- One of four legs of a folding pavement sign. It carries a poster frame on its outer side. 40,000 a year.
- Distances run down from the hinge axis, which lies 4 mm off the leg's facing side.
- Facing side: hinge leaf 22 mm wide, with 4 mm blind rivets on the centreline at 21 and 39 mm.
- Outer side: frame, with 4 mm blind rivets at 73.5, 423.5 and 773.5 mm, 1.25 mm outboard of centre. Two M3 screw tips stand 0.7 mm proud of the frame at 23 and 824 mm, 1.5 mm outboard.
- Inboard side: stay pivot on a 4.8 mm blind rivet, on the centreline at 383 mm.
- It runs from 1.5 to 1133 mm. Plugs reach 11 mm into its top and 21 mm into its bottom.
- Hidden behind a rail 31 mm wide; leans 17.5 degrees.
- Foot loads: 71 N upward, or 50 N inward at a kick. Wet.

The leg is a beam held at the hinge and the stay, with plugs in both ends and rivets on three sides. A square tube gives each neighbour a flat seat. I take stock 6063-T6, 22.2 mm square with a 1.2 mm wall: it suits the 22 mm leaf and hides behind the rail.

The largest moment is at the stay, but the middle frame rivet's hole, 40 mm lower, weakens a stressed wall. There a kick gives 50 x 709.5 = 35,500 N mm, or about 60 MPa, far below yield.

The tube is sawn square to 1131.5 mm, drilled in a jig and anodised against the wet. Each hole goes through one wall only. Rivet holes have 0.1 mm of play: 4.1 mm for the leaf and frame, 4.9 mm for the stay. Two more 4.1 mm holes swallow the screw tips, so that the frame lies flat. All the holes stay clear of the plugs.

The part in CadQuery (millimetres):

```python
"""Right leg, seen from the frame's side: y runs up from the hinge axis, x outboard and z toward the frame from the tube's middle."""

import cadquery as cq

FRAME_W = 640
FRAME_H = 887
RAIL = 32
LONG = FRAME_H - 2 * RAIL
CHANNEL = 13.5
SCREW_AT = 11  # from the rail's end; the screw's tip stands out of the back
FRAME_RIVETS, RIVET_LINE = (-350, 0, 350), 13.75  # along the rail from its middle; in from the frame's edge
TUBE, TUBE_R = 22.225, 0.8  # 7/8 inch square tube
TUBE_WALL = 1.2
LEG_TOP, LEG_END, LEG_X = 1.5, 1133, 305
FRAME_RISE = 20  # of the frame's top over the hinge axis
LEAF_HOLES = (21, 39)
RIVET_D, PIVOT_RIVET_D, RIVET_PLAY = 4, 4.8, 0.1
STAY_DOWN = 383
TUBE_BORE = TUBE - 2 * TUBE_WALL
FRAME_MID = FRAME_RISE - FRAME_H / 2


def screw_places(length):
    return [(side * (length / 2 - SCREW_AT), CHANNEL) for side in (-1, 1)]


def leg_holes(side):
    """Mouth, direction and diameter of the holes for the hinge, the frame, the key screws' tips and the stay; side is 1 for the leg at +x."""
    d, in_rail = RIVET_D + RIVET_PLAY, [*((y, RIVET_LINE) for y in FRAME_RIVETS), *screw_places(LONG)]
    return [*(((0, -y, -TUBE / 2), (0, 0, 1), d) for y in LEAF_HOLES),
            *(((side * (FRAME_W / 2 - inward - LEG_X), FRAME_MID + y, TUBE / 2), (0, 0, -1), d) for y, inward in in_rail),
            ((-side * TUBE / 2, -STAY_DOWN, 0), (side, 0, 0), PIVOT_RIVET_D + RIVET_PLAY)]


side = 1

top = cq.Workplane("XZ", origin=(0, -LEG_TOP, 0))
bore = top.rect(TUBE_BORE, TUBE_BORE).extrude(LEG_END - LEG_TOP)
leg = top.rect(TUBE, TUBE).extrude(LEG_END - LEG_TOP).edges("|Y").fillet(TUBE_R).cut(bore)
for at, along, d in leg_holes(side):
    leg = leg.cut(cq.Workplane(cq.Plane(origin=at, normal=along)).circle(d / 2).extrude(2 * TUBE_WALL))

result = leg
```
